The upright corners of a medical transport box need a cover that joins the panels and takes knocks.

At each corner two ASA panels, 2 mm thick, meet at a right angle. The box is 147 mm high. Along its top and bottom edges run metal angles that stand 1 mm proud of the panels and reach 10 mm up or down them. The new part fits between these and should look continuous with them.

The box is carried by hand, set down on gravel and wiped with disinfectant, from -10 to 45 °C. Its weight runs through other parts, so this one carries only knocks and the pull between the panels. Nothing may stick out into the insulation. 240 a year.

An angle covers both panel edges at once, and 6063 is the usual alloy for small extruded angles. The section is 10 x 10 x 1 mm, so its faces come flush with the metal angles above and below, and its legs match their width.

The length is what those leave: 147 - 2 x 10 = 127 mm. Both ends are sawn square and butt against them, so there are no mitres to fit.

There are no holes. Each leg gives about 9 mm of width to bond to its panel, and no rivet enters the insulation. The adhesive must be elastic: ASA expands some 70 millionths per degree more than aluminium, which makes about 0.3 mm over this length for 30 °C. Paint protects the metal from disinfectant and matches the other edges.

CAD program (FreeCAD, mm):

```python
"""Corner edging."""

import FreeCAD as App
import Part
from FreeCAD import Vector

BOX_H = 147
EDGE_W = 10
EDGE_T = 1


def angle_section(width, depth, wall, z):
    points = [(0, 0), (width, 0), (width, wall), (wall, wall), (wall, depth), (0, depth), (0, 0)]
    return Part.Face(Part.makePolygon([Vector(x, y, z) for x, y in points]))


length = BOX_H - 2 * EDGE_W

piece = angle_section(EDGE_W, EDGE_W, EDGE_T, -length / 2).extrude(Vector(0, 0, length))

result = piece
Part.show(result)
```
